Fingers lift a centrifuge's clear lid by a tongue at its front, hundreds of times a month. Design the cover that protects this plastic edge and gives a clean hold.

The tongue is 84 mm wide with 2 mm corner radii, and nominally 5 mm thick; sheet thickness varies. From the tongue's end, the housing's front begins 15 mm back, below the lid, and nothing under the tongue may reach it. On top, the first 30 mm are free.

The worst pull is 60 N upward, when somebody tries a locked lid. The tongue can't have holes, because cracks would start there. Hands, detergent and 70% ethanol touch it daily. 1,500 a year.

With no holes allowed, the cover wraps round the edge and is bonded. A channel does this, and an upward pull presses its lower leg against the tongue, so the adhesive doesn't carry the 60 N.

It is laser-cut from 0.8 mm stainless 304, bent twice and tumbled, which takes the sharpness off its edges. It needs no coating that hands could wear off.

The inside height is 5.4 mm: the tongue's 5 mm plus 0.4 mm for the sheet's tolerance and the adhesive. The lower leg is 12 mm long and ends 3 mm before the housing. The upper leg has more room and runs 19 mm, which adds bonding area. The width of 75 mm stays inside the tongue's rounded corners and takes four fingers. The inside bend radius is 0.8 mm, one thickness.

The model, in CadQuery:

```python
"""Grip. A channel over the lid's tongue; the origin is on its lower leg, at the tongue's end."""

import cadquery as cq

LID_T = 5
GRIP_W, GRIP_T, GRIP_TOP, GRIP_UNDER = 75, 0.8, 19, 12
GRIP_GAP = LID_T + 0.4  # room for the sheet's tolerance and the adhesive

channel = (
    cq.Workplane("XY")
    .box(GRIP_W, 2 * GRIP_TOP, GRIP_GAP, centered=(True, False, False))
    .translate((0, -GRIP_T, 0))
    .edges("|X and <Y")
    .fillet(GRIP_T)
)
under = (
    cq.Workplane("XY")
    .box(GRIP_W, GRIP_TOP, GRIP_GAP, centered=(True, False, False))
    .translate((0, GRIP_UNDER, -GRIP_GAP))
)

grip = (
    cq.Workplane("XY")
    .box(GRIP_W, GRIP_TOP + 2 * GRIP_T, GRIP_GAP + 2 * GRIP_T, centered=(True, False, False))
    .translate((0, -2 * GRIP_T, -GRIP_T))
    .edges("|X and <Y")
    .fillet(2 * GRIP_T)
    .cut(channel)
    .cut(under)
)

result = grip
```
